Below each side scanner of a driverless truck a foot shields the scanner from knocks and anchors the screws of the bumper. Make 300 a year, one shape for both sides. From the chassis plate's flat outer face the scanner reaches 61 mm outward; its underside is 46 mm above the floor, and it lies between 201 and 281 mm from the nose. Its view needs everything above height 45 kept free. Two M10 screws come through the plate at height 34, at 182 and 300 mm from the nose, and stick out 17 mm. In service the truck's nose may be propped under the outer edges of the two feet, 1.0 kN on each. Leave 20 mm to the floor and stay within 100 mm of the plate.

The screws come in edgewise, so the foot must be thick enough to hold an M10 thread in its edge, yet fit between floor and scanner. A 20 mm plate does both: it lies from height 24 to 44. It is laser-cut from S355 and tapped from its straight edge, 24 mm deep for the 17 mm of screw.

It stands out 64 mm, 3 more than the scanner, so a knock meets steel first. Propped at that edge, 1.0 kN × 64 mm = 64 N m tries to tip it about its upper edge, 10 mm above the screws. That is 6.4 kN, nearly all of it on the front screw if the prop stands level with that, which an M10 carries easily.

Towards the rear the full width isn't needed, so the outline tapers to 30 mm, enough for the rear thread. The outer corners are R16, to slide off what they touch. It is symmetrical through its thickness, so turned over it fits the other side.

The part in CadQuery (millimetres):

```python
"""Foot. x runs outward from the plate's outer face, y rearward from 168 mm behind the nose, and z up from the underside, 24 mm above the floor."""

import cadquery as cq

POD_R = 16
FOOT_T = 20
FOOT_W = 64
FOOT_Y0 = 168
FOOT_L = 105
FOOT_TAIL = 30, 315  # width, and how far its end lies behind the nose
FOOT_BOLTS = (182, 300)

tail_w, tail_y = FOOT_TAIL
foot = (
    cq.Workplane("XY")
    .polyline([(0, 0), (FOOT_W, 0), (FOOT_W, FOOT_L), (tail_w, tail_y - FOOT_Y0), (0, tail_y - FOOT_Y0)])
    .close()
    .extrude(FOOT_T)
    .edges("|Z and >X")
    .fillet(POD_R)
    .edges(cq.selectors.NearestToPointSelector((tail_w, tail_y - FOOT_Y0, FOOT_T / 2)))
    .fillet(8)
)

bores = (
    cq.Workplane("YZ")
    .pushPoints([(y - FOOT_Y0, FOOT_T / 2) for y in FOOT_BOLTS])
    .circle(10 / 2)
    .extrude(24)
)

result = foot.cut(bores)
```
